The bearings of a hip joint sit in a 60 mm round hub, and something must close its outer end, hold the last bearing's outer ring in place and keep clothing away from the turning parts. Taking the hub's end face as zero, that ring (42 mm outside, 35 inside) lies 2 mm below it in a 42 mm bore, a washer of 26 mm turns with the axle and stands 1 mm above it, and a 14 mm screw head on the washer reaches 5.4 mm; the hub has four M3 threads, 8 mm deep, evenly spaced on a 51 mm circle. When the person in the harness leans over, the ring can push outward with 4.2 kN; nothing should stand more than 10 mm above the hub, and two are needed a year.

Every surface that matters is round about one axis, so this is a turned part, in 6061 and anodised.

- A spigot of 41.95 mm, 2 mm long, centres the cap in the bore and just reaches the outer ring.
- The flange is 60 mm wide, like the hub, and 6 mm thick. Between ring and screws the thrust bends it with 4,200 x 6.25 / (π x 42) = 199 N mm per mm, or 33 MPa.
- A recess 35 mm wide and 4 deep lets the spigot touch only the outer ring, and leaves 1 mm over the turning washer.
- A 16 mm hole clears the screw head by 1 mm all round. The head stays 0.6 mm below the cap's face, so it can't catch on clothing.
- Four 3.4 mm holes take M3 screws, with 1.05 kN on each at worst: about 210 MPa.

CAD program (build123d, mm):

```python
"""Hip cap. z = 0 is the spigot's end, on the bearing's outer ring; the hub's end face is at z = 2, and z points outward."""

import math
from build123d import *

CLEAR = {3: 3.4, 4: 4.5, 5: 5.5, 6: 6.6, 8: 9, 10: 11, 12: 13.5, 16: 17.5, 20: 22}
SLIP = 0.05
LEAD_IN = 0.5
B7004 = (20, 42, 12)
HUB_D = 60
CAP_PCD = 51
CAP_THICK = 6
HIP_CAP = [(B7004[1] - SLIP, 2), (HUB_D, 2 + CAP_THICK)], [(35, 4), (16, 2 + CAP_THICK)]
DOWN = (Align.CENTER, Align.CENTER, Align.MAX)


def polar(radius, degrees):
    return radius * math.cos(math.radians(degrees)), radius * math.sin(math.radians(degrees))


def circle_of(pcd, count, first=0, about=(0, 0)):
    return [(about[0] + x, about[1] + y) for x, y in (polar(pcd / 2, first + 360 * k / count) for k in range(count))]


def on(points, z):
    return [(x, y, z) for x, y in points]


def drilled(d, depth):
    """A hole from each current location down its z."""
    Cylinder(d / 2, depth, align=DOWN, mode=Mode.SUBTRACT)


def rim(steps, lead_in, inward=False):
    """The corners (radius, z) along a row of (diameter, to z) steps, with a lead-in on each edge that looks at an end."""
    sign, points, z0 = -1 if inward else 1, [], 0
    sizes = [sign * d for d, _ in steps]
    for k, (d, z1) in enumerate(steps):
        for z, way, others, next_to in ((z0, 1, sizes[:k], k - 1), (z1, -1, sizes[k + 1:], k + 1)):
            room = abs(d - steps[next_to][0]) / 2 if others else d
            edge = [(d / 2 - sign * lead_in, z), (d / 2, z + way * lead_in)][::way]
            points += edge if lead_in and d and room > 1.5 * lead_in and all(size < sizes[k] for size in others) else [(d / 2, z)]
        z0 = z1
    return points


def half_section(outside, inside=(), lead_in=LEAD_IN):
    """The sketch that a turned piece is revolved from."""
    bore = rim(inside, lead_in, inward=True) if inside else [(0, 0), (0, outside[-1][1])]
    points = rim(outside, lead_in) + bore[::-1]
    with BuildSketch(Plane.XZ) as sketch:
        Polygon(*[p for p, q in zip(points, points[1:] + points[:1]) if p != q], align=None)
    return sketch.sketch


def length_of(profile):
    return profile[0][-1][1]


with BuildPart() as part:
    revolve(half_section(*HIP_CAP), Axis.Z)
    with Locations(*on(circle_of(CAP_PCD, 4, 45), length_of(HIP_CAP))):
        drilled(CLEAR[3], CAP_THICK)

result = part.part
```
